Vacuum at 47 kPa below atmosphere must get from a hose into a silicone suction cup that hangs under a 2 mm plate on a robot's wrist, through a piece that also carries the cup. The plate has a 5.2 mm hole and room above for a thin M5 nut 2.5 mm high; the cup's neck is 6 mm deep, with a 5 mm bore that widens to 6.5 mm at half its depth; and the hose comes level from one side, on a barb with an M3 thread 3 mm long. If the arm is blocked the piece takes 27 N upward, or 18 N sideways at the cup's lip, 13 mm beyond the neck's upper end; 2,000 a year, in dry rooms, with cups changed by hand.

I turn it from 12 mm hexagon bar: the hexagon stays as the spanner grip, and one of its flats takes the hose barb. Free-cutting brass suits the small threads and bores, and nickel plating protects it.

The M5 stud is 5.5 mm long. A 3.9 mm relief over its first 1.5 mm lets the hexagon seat flat on the plate, and the nut sits wholly on full thread. The hexagon is 7 mm high, so the cup's lip is 20 mm below the plate. A sideways push of 18 N there makes 360 N mm. With the hexagon's edge 6 mm from the axis that adds 60 N to the stud, or 5 MPa in the relief.

The nipple is 6 mm across with a 7.5 mm barb, so it stretches the cup's neck by a fifth. That seals and holds it, yet it still pulls off by hand.

A 2.5 mm bore rises from below and stops short of the stud, where a cross hole with M3 thread meets it. No air passes the plate.

The model, in CadQuery:

```python
"""Cup stem."""

import cadquery as cq
import math

STEM_AF, STEM_H, STEM_STUD, STEM_BORE, NIPPLE = 12, 7, 5.5, 2.5, (6, 7.5, 6)
STEM_RELIEF, BARB_L, BARB_TAP = (3.9, 1.5), 3, 4


def turned(*profile):
    """A body of revolution about z from (radius, height) corners."""
    return cq.Workplane("XZ").polyline(profile).close().revolve(360, (0, 0), (0, 1))


neck, barb, end = NIPPLE[0] / 2, NIPPLE[1] / 2, -STEM_H - NIPPLE[2]
relief, wide = STEM_RELIEF[0] / 2, STEM_RELIEF[1]
drill, tip = STEM_BORE / 2, 0.3 * STEM_BORE

stud = turned((0, 0), (relief, 0), (relief, wide), (2.5, wide), (2.5, STEM_STUD - 0.5), (2, STEM_STUD), (0, STEM_STUD))
nipple = turned(
    (0, -STEM_H),
    (neck, -STEM_H),
    (neck, end + BARB_L),
    (barb, end + BARB_L),
    (barb, end + BARB_L - 0.5),
    (neck - 0.25, end),
    (0, end),
)
bore = turned((0, end), (drill, end), (drill, -2), (0, -2 + tip))
side_bore = (
    cq.Workplane("XY", origin=(0, 0, -STEM_H / 2))
    .polyline(
        [
            (0, STEM_AF / 2),
            (1.5, STEM_AF / 2),
            (1.5, STEM_AF / 2 - BARB_TAP),
            (drill, STEM_AF / 2 - BARB_TAP),
            (drill, 0),
            (0, -tip),
        ]
    )
    .close()
    .revolve(360, (0, 0), (0, 1))
)

result = (
    cq.Workplane("XY")
    .polygon(6, STEM_AF / math.cos(math.pi / 6))
    .extrude(-STEM_H)
    .union(stud)
    .union(nipple)
    .cut(bore)
    .cut(side_bore)
)
```
